Another instrument may stand against the left side of this laboratory chiller, so the panel that closes it passes no air; its outer face lies 100 mm left of the centre line, between a front panel ending 33 and a rear panel starting 388 behind the front face. Below, it meets the base's underside, 10 above the bench, at M4 threads 88 left and 70, 210 and 350 back, next to a 20 mm foot at 85 left, 388 back; the base's floor reaches 11.5 high, and a bulkhead's edge lies 90 left. The lid's flange, 100.25 left with a 1 mm inside bend, hangs from 463 down to 450.5 high and holds the top in, and a snap-in pull handle for 1 mm sheet, which never takes the chiller's weight, needs a 118 × 36 mm opening centred 215 back, 390 high; we need 600 a year.

A plain cover, with no screw on its visible face, is what this side needs. The handle asks for 1 mm sheet, so I take DC01 of that thickness, laser-cut, folded and powder-coated.

The bottom flange turns 18 mm inward under the base and takes three M4 screws through 4.8 mm holes. Its rear end is notched to an 11.5 mm radius, which clears the foot by 1.5 mm. The top has no fixing: it stands 11.5 mm deep behind the lid's flange. It ends 1 mm below the lid, since a higher edge would touch the lid's bend.

Front and rear edges return 9 mm. That raises I across the panel from 30 to about 420 mm⁴, away from the handle, and still clears the bulkhead by 1 mm. The returns end 0.5 mm above the base's floor. Seams of 0.5 mm to front and rear panels leave room for the coat.

The handle's opening has 4 mm corners.

CAD program (FreeCAD, mm):

```python
"""Left panel."""

import math
import FreeCAD as App
import Part
from FreeCAD import Vector

WIDTH, DEPTH, HEIGHT = 200, 410, 455
SKIN, PLATE = 1, 1.5  # outer panels, chassis
FOOT_H, FOOT_X, FOOT_IN = 10, 85, 22
HALF, BOTTOM = WIDTH / 2, FOOT_H - SKIN
TOP = BOTTOM + HEIGHT
FRONT_SEAM, REAR_SEAM, SEAM = 33, 388, 0.5
HANDLE_Y = 215
HANDLE_Z = 390
HANDLE_CUT = (118, 36)
FLANGE = 18
DECK = FOOT_H + PLATE
CLEAR = {3: 3.6, 4: 4.8}  # ISO 273 coarse, for holes across bends

FEET = [Vector(-FOOT_X, y, FOOT_H) for y in (FOOT_IN, DEPTH - FOOT_IN)]
SIDE_FIX = [Vector(-88, y, FOOT_H) for y in (70, 210, 350)]


def route(corners, radii):
    """Straights through the corners with an arc at each right angle; one radius for each corner, 0 for a sharp one."""
    edges, last = [], corners[0]
    for a, b, c, r in zip(corners, corners[1:], corners[2:], radii):
        u, v = (b - a).normalize(), (c - b).normalize()
        start, end = b - u * r, b + v * r
        edges.append(Part.LineSegment(last, start).toShape())
        if r:
            middle = b + (v - u) * (r * (1 - math.sqrt(0.5)))
            edges.append(Part.Arc(start, middle, end).toShape())
        last = end
    edges.append(Part.LineSegment(last, corners[-1]).toShape())
    return Part.Wire(edges)


def folded(outer, inner, t, along):
    """Sheet of thickness t folded between the outer and inner corners, and drawn along a vector."""
    bends = len(outer) - 2
    corners = outer + inner[::-1] + outer[:1]
    radii = [2 * t] * bends + [0, 0] + [t] * bends + [0]
    return Part.Face(route(corners, radii)).extrude(along)


def holes(places, d, depth=4):
    return [Part.makeCylinder(d / 2, 2 * depth, p - Vector(0, 0, depth)) for p in places]


front, rear = FRONT_SEAM + SEAM, REAR_SEAM - SEAM

low = DECK + SEAM
panel = folded(
    [Vector(x, y, low) for x, y in ((9 - HALF, front), (-HALF, front), (-HALF, rear), (9 - HALF, rear))],
    [Vector(x, y, low) for x, y in ((9 - HALF, front + SKIN), (SKIN - HALF, front + SKIN),
                                    (SKIN - HALF, rear - SKIN), (9 - HALF, rear - SKIN))],
    SKIN,
    Vector(0, 0, TOP - 2 * SKIN - low),
)

# bottom flange
y = front + 2 * SKIN
flange = folded(
    [Vector(FLANGE - HALF, y, BOTTOM), Vector(-HALF, y, BOTTOM), Vector(-HALF, y, FLANGE)],
    [Vector(FLANGE - HALF, y, BOTTOM + SKIN), Vector(SKIN - HALF, y, BOTTOM + SKIN), Vector(SKIN - HALF, y, FLANGE)],
    SKIN,
    Vector(0, rear - front - 4 * SKIN, 0),
)
part = panel.fuse(flange).removeSplitter()

handle = Part.makeBox(
    SKIN, HANDLE_CUT[0], HANDLE_CUT[1],
    Vector(-HALF, HANDLE_Y - HANDLE_CUT[0] / 2, HANDLE_Z - HANDLE_CUT[1] / 2),
)
handle = handle.makeFillet(4, [e for e in handle.Edges if abs(e.Length - SKIN) < 1e-6])

part = part.cut(holes(SIDE_FIX, CLEAR[4]) + holes(FEET, 23, SKIN) + [handle])

result = part.removeSplitter()
Part.show(result)
```
